Under a delivery robot, a cover closes the chassis plate's 180 x 182 mm battery opening and carries the battery box, so that a dealer can lower both together; 2,000 are made a year. Seen from the middle of the opening, the chassis has M4 threads at (±98, ±60) mm, open from below, and the box stands on the cover with M3 screws driven from inside it at (±60, ±60), through a 1.9 mm floor. Box and pack weigh about 7 kg, shocks triple that, mopped floors splash it, and nothing may hang more than 8 mm below the chassis plate.

A flat plate does this job, and a flat plate keeps the ground clearance. It is laser cut from 3.04 mm S235 and zinc plated against mop water. At 212 x 186 mm with 8 mm corners it overlaps the opening by 16 mm at the sides, where the screws are, and by 2 mm front and rear.

Seven kilograms spread over the 196 mm between the screws bend it with about 1.7 N m. On a section modulus of 286 mm³ that is 6 MPa, or 18 in a shock, so strength does not set the thickness. The threads do: 3.04 mm gives M3 six pitches, and the box needs no nuts underneath. With the M4 heads, the lowest point lies 5.2 mm under the chassis plate.

The model, in CadQuery:

```python
"""Battery hatch. Carries the battery box, which drops out through the bottom plate with it."""

import cadquery as cq

DECK_T = 3.04
HATCH = (212, 186)
HATCH_SCREW_AT = (98, 60)
BOX_SCREW_AT = (60, 60)
CLEAR = {3: 3.4, 4: 4.5, 5: 5.5, 6: 6.6}


def corners(x, y):
    return [(x, y), (-x, y), (-x, -y), (x, -y)]


hatch = (
    cq.Workplane("XY")
    .rect(*HATCH)
    .extrude(DECK_T)
    .edges("|Z")
    .fillet(8)
    .faces(">Z")
    .workplane(origin=(0, 0, DECK_T))
    .pushPoints(corners(*HATCH_SCREW_AT))
    .hole(CLEAR[4])
    .faces(">Z")
    .workplane(origin=(0, 0, DECK_T))
    .pushPoints(corners(*BOX_SCREW_AT))
    .hole(3)
)

result = hatch
```
